Inside an induction heater, an upright wall parts the 1 MHz power stage on the left from the mains parts and control electronics on the right. It also carries the control board.

- Datum: the wall's right face is x = 0, the tray's top z = 0; y runs to the rear.
- Tray: M4 nuts at x = -11 mm, y = -104, -42 and 104 mm. The tray is earthed.
- Control board on the right: 130 x 80 mm, centred at y = -12, z = 86 mm, M3 holes 120 x 70 mm apart.
- Left: a choke of 86 mm diameter, its axis at x = -63, y = -5 mm.
- Right: a power supply, 30 mm high, begins at x = 4 mm.
- Cables cross at (y, z) = (-100, 100), (-14, 26) and (78, 100) mm, in grommets for 16 mm holes. Three bundles are tied to the wall.
- Room: y from -130 to 135 mm, 155 mm high.
- Dry, ventilated cabinet.
- 200 a year.

Steel screens well here: at 1 MHz the field enters only about 503 x √(1.4e-7 / (200 x 1e6)) m = 0.013 mm. The sheet's 1.52 mm is therefore chosen for stiffness and for pressed-in standoffs. The zinc coat resists rust and conducts, so the foot earths the wall through its screws.

One bend makes an L, 236 mm long and 134 mm high, which reaches 8 mm above the control board. The foot points left, because the power supply leaves only 4 mm on the right. It is 18 mm wide and clears the choke by 2 mm.

Four 4.2 mm holes take clinch standoffs for the board. The three 16 mm cable holes lie outside the board's outline, and the mains pair crosses low down, away from the signal cables. For each tie two slots of 6 x 2 mm leave a 4 mm bridge, so no separate tie base is needed. All openings are laser cut before bending.

The part in FreeCAD (millimetres):

```python
"""Screen. The wall between the radio-frequency side and the mains and control side; its right face is x = 0."""

import math

import FreeCAD as App
import Part
from FreeCAD import Vector

CLEAR = {3: 3.4, 4: 4.5, 5: 5.5, 6: 6.6}  # ISO 273 medium
CLINCH_HOLE = {3: 4.2, 4: 5.4, 5: 6.4, 6: 8.7}
T = 1.52  # all sheet, 16 gauge; bent at an inside radius of T
R = 2 * T  # outside radius of a bend
SCREEN_L = 236
SCREEN_H = 134
SCREEN_FOOT = 18
SCREEN_SCREWS = [(-11, y) for y in (-104, -42, 104)]
GROMMETS, GROMMET_HOLE = [(-100, 100), (-14, 26), (78, 100)], 16  # along and up the screen
CONTROL_AT = (-12, 86)
CONTROL_POSTS = [(x, y) for x in (-60, 60) for y in (-35, 35)]
TIE_BRIDGE, TIE_SLOT_W, TIE_SLOT_L = 4, 2, 6
SCREEN_TIES = {"mains": (-72, 26, 180), "fan": (104, 116, 180), "switches": (84, 60, 270)}  # along and up the screen
X = Vector(1, 0, 0)
Z = Vector(0, 0, 1)


def rod(d, length, at, along):
    return Part.makeCylinder(d / 2, length, Vector(*at), along)


def bent_sheet():
    """The foot, the square bend and the wall, drawn as one profile and extruded along y."""

    def point(x, z):
        return Vector(x, -SCREEN_L / 2, z)

    def bend(r):
        """The middle of the bend's arc of radius r."""
        return point(-R + r * math.sqrt(0.5), R - r * math.sqrt(0.5))

    edges = [
        Part.LineSegment(point(-SCREEN_FOOT, 0), point(-R, 0)),
        Part.Arc(point(-R, 0), bend(R), point(0, R)),
        Part.LineSegment(point(0, R), point(0, SCREEN_H)),
        Part.LineSegment(point(0, SCREEN_H), point(-T, SCREEN_H)),
        Part.LineSegment(point(-T, SCREEN_H), point(-T, R)),
        Part.Arc(point(-T, R), bend(R - T), point(-R, T)),
        Part.LineSegment(point(-R, T), point(-SCREEN_FOOT, T)),
        Part.LineSegment(point(-SCREEN_FOOT, T), point(-SCREEN_FOOT, 0)),
    ]
    profile = Part.Face(Part.Wire([e.toShape() for e in edges]))
    return profile.extrude(Vector(0, SCREEN_L, 0))


def tie_slots(y, z, turn):
    """A pair of slots, to be cut from the wall."""
    r = TIE_SLOT_W / 2
    a = TIE_SLOT_L / 2 - r
    slots = []
    for v in (-(TIE_BRIDGE + TIE_SLOT_W) / 2, (TIE_BRIDGE + TIE_SLOT_W) / 2):
        edges = [
            Part.LineSegment(Vector(0, -a, v - r), Vector(0, a, v - r)),
            Part.Arc(Vector(0, a, v - r), Vector(0, a + r, v), Vector(0, a, v + r)),
            Part.LineSegment(Vector(0, a, v + r), Vector(0, -a, v + r)),
            Part.Arc(Vector(0, -a, v + r), Vector(0, -a - r, v), Vector(0, -a, v - r)),
        ]
        slot = Part.Face(Part.Wire([e.toShape() for e in edges])).extrude(X * -T)
        slot.rotate(Vector(0, 0, 0), X, turn)
        slot.translate(Vector(0, y, z))
        slots.append(slot)
    return slots


def about(centre, places):
    return [(centre[0] + x, centre[1] + y) for x, y in places]


screen = bent_sheet()
top_corners = [e for e in screen.Edges if e.CenterOfMass.z > SCREEN_H - 0.01 and e.Length < 2 * T]
screen = screen.makeFillet(5, top_corners)

holes = [rod(CLEAR[4], T, (x, y, 0), Z) for x, y in SCREEN_SCREWS]
holes += [rod(GROMMET_HOLE, T, (0, *at), -X) for at in GROMMETS]
for tie in SCREEN_TIES.values():
    holes += tie_slots(*tie)
holes += [rod(CLINCH_HOLE[3], T, (0, *at), -X) for at in about(CONTROL_AT, CONTROL_POSTS)]
screen = screen.cut(holes)

result = screen
Part.show(result)
```
